One of two upright walls of a lifting arm's head, 246 mm apart inside. Datum: x from the slew axis to the rear, z from the floor plate's underside.

- Floor plate 25 mm thick, x -112 to 202; roof 20 mm thick from z 493, x -112 to 112. Both take M12 screws in their edges.
- Two 35 mm pins at x 0, z 208 and 348, each loading this wall with up to 30 kN. The upper must shift 3 mm each way along x, held by blocks with 16 mm spigots at x ±78, z 378.
- Lift cylinder: M20 pivot screw at x 300, z -192, 9 kN.
- Air tank: four M8 screws at x 200 and 400, z 98 and 418.
- Air hose grommet: 34 mm hole at x 411, z 373.
- Keep within x 500. Forty a year.

The large loads lie close to the wall's own plane, so a flat plate is enough. I laser-cut it from 12 mm S355. At the lower pin 30 kN gives 30,000 / (35 × 12) = 71 MPa of bearing pressure.

From x 185 back the outline drops to z -216, which brings the cylinder's pivot into the same plate. Three 13.5 mm holes take the screws of cross bars, which stiffen the part that floor and roof don't reach.

The lower pin has a reamed hole. The upper has a slot 41 mm long and 35.4 mm high, which gives the 3 mm each way. Reamed 16 mm holes take the blocks' spigots, so their M8 screws don't carry the pull.

Two 12 mm dowels share the load with the floor screws, in holes reamed together with the floor. There are also a 50 mm hole at z 88 and a row of three M8 threads.

CAD program (CadQuery, mm):

```python
"""Far side, drawn flat: x is the brief's x, and y is the height above the workshop floor, which is the brief's z plus 2012."""

import cadquery as cq

PIN_Z, PIN_GAP = 2360, 140  # upper head pin, and the lower one under it
CLEAR = {4: 4.5, 5: 5.5, 6: 6.6, 8: 9, 10: 11, 12: 13.5, 16: 17.5, 20: 22}
PIVOT_BEARING_BORE = 35
HEAD_Z = 2012
SIDE_T = 12
HEAD_FRONT = -112
HEAD_TOP = 2535
HEAD_REAR = 490
CHEEK_FRONT, CHEEK_Z, CHEEK_TOP, CHEEK_CUT, CHEEK_STEP = 185, 1796, 2462, 50, 40
HEAD_FLOOR_T = 25
HEAD_TOP_T = 20
HEAD_TOP_Z = 2505
FLOOR_SCREW_X, TOP_SCREW_X = (-90, 0, 90, 168), (-90, 90)
TIE_BARS = [(203, 1878), (466, 1858), (466, 2442)]
GUARD_HOLES = [(x, 1960) for x in (213, 290, 367)]
SIDE_HOLE_Z, SIDE_HOLE_D, PIN_SLOT = 2100, 50, 6
BLOCK_X = 78
BLOCK_Z = 2390
BLOCK_SCREW = 17
BLOCK_SPIGOT = 16
DOWEL_D = 12
DOWEL_X = (-65, 143)
AIR_HOLE, AIR_HOLE_D = (411, 2385), 34
RECEIVER_X = 300
RECEIVER_Z = 2270
RECEIVER_FEET = (100, 160)
TRUNNION_X = 300
TRUNNION_Z = 1820
TRUNNION_THREAD = 20
SIDES = (-1, 1)

SIDE_SCREWS = [*((x, HEAD_Z + HEAD_FLOOR_T / 2) for x in FLOOR_SCREW_X), *((x, HEAD_TOP_Z + HEAD_TOP_T / 2) for x in TOP_SCREW_X), *TIE_BARS]
DOWELS = [(x, HEAD_Z + HEAD_FLOOR_T / 2) for x in DOWEL_X]
BLOCK_SCREWS = [(x * BLOCK_X, BLOCK_Z + z * BLOCK_SCREW) for x in SIDES for z in SIDES]
RECEIVER_SCREWS = [(RECEIVER_X + x * RECEIVER_FEET[0], RECEIVER_Z + z * RECEIVER_FEET[1]) for x in SIDES for z in SIDES]

corners = [(HEAD_FRONT, HEAD_Z), (CHEEK_FRONT, HEAD_Z), (CHEEK_FRONT, CHEEK_Z), (HEAD_REAR - CHEEK_CUT, CHEEK_Z), (HEAD_REAR, CHEEK_Z + CHEEK_CUT),
           (HEAD_REAR, CHEEK_TOP), (HEAD_REAR - CHEEK_STEP, CHEEK_TOP), (HEAD_REAR - CHEEK_STEP, HEAD_TOP), (HEAD_FRONT, HEAD_TOP)]
part = cq.Workplane("XY").polyline(corners).close().extrude(SIDE_T)
for (x, y), r in zip(corners, (3, 15, 25, 20, 20, 20, 10, 20, 20)):
    part = part.edges("|Z").edges(cq.selectors.NearestToPointSelector((x, y, SIDE_T / 2))).fillet(r)

part = part.cut(
    cq.Workplane("XY").center(0, PIN_Z).slot2D(PIVOT_BEARING_BORE + PIN_SLOT, PIVOT_BEARING_BORE + 0.4).extrude(SIDE_T)
)
for d, spots in ((PIVOT_BEARING_BORE, [(0, PIN_Z - PIN_GAP)]), (SIDE_HOLE_D, [(0, SIDE_HOLE_Z)]), (AIR_HOLE_D, [AIR_HOLE]), (CLEAR[12], SIDE_SCREWS),
                 (TRUNNION_THREAD, [(TRUNNION_X, TRUNNION_Z)]), (DOWEL_D, DOWELS), (BLOCK_SPIGOT, [(s * BLOCK_X, BLOCK_Z) for s in SIDES]),
                 (8, BLOCK_SCREWS + GUARD_HOLES + RECEIVER_SCREWS)):
    part = part.cut(cq.Workplane("XY").pushPoints(spots).circle(d / 2).extrude(SIDE_T))

result = part
```
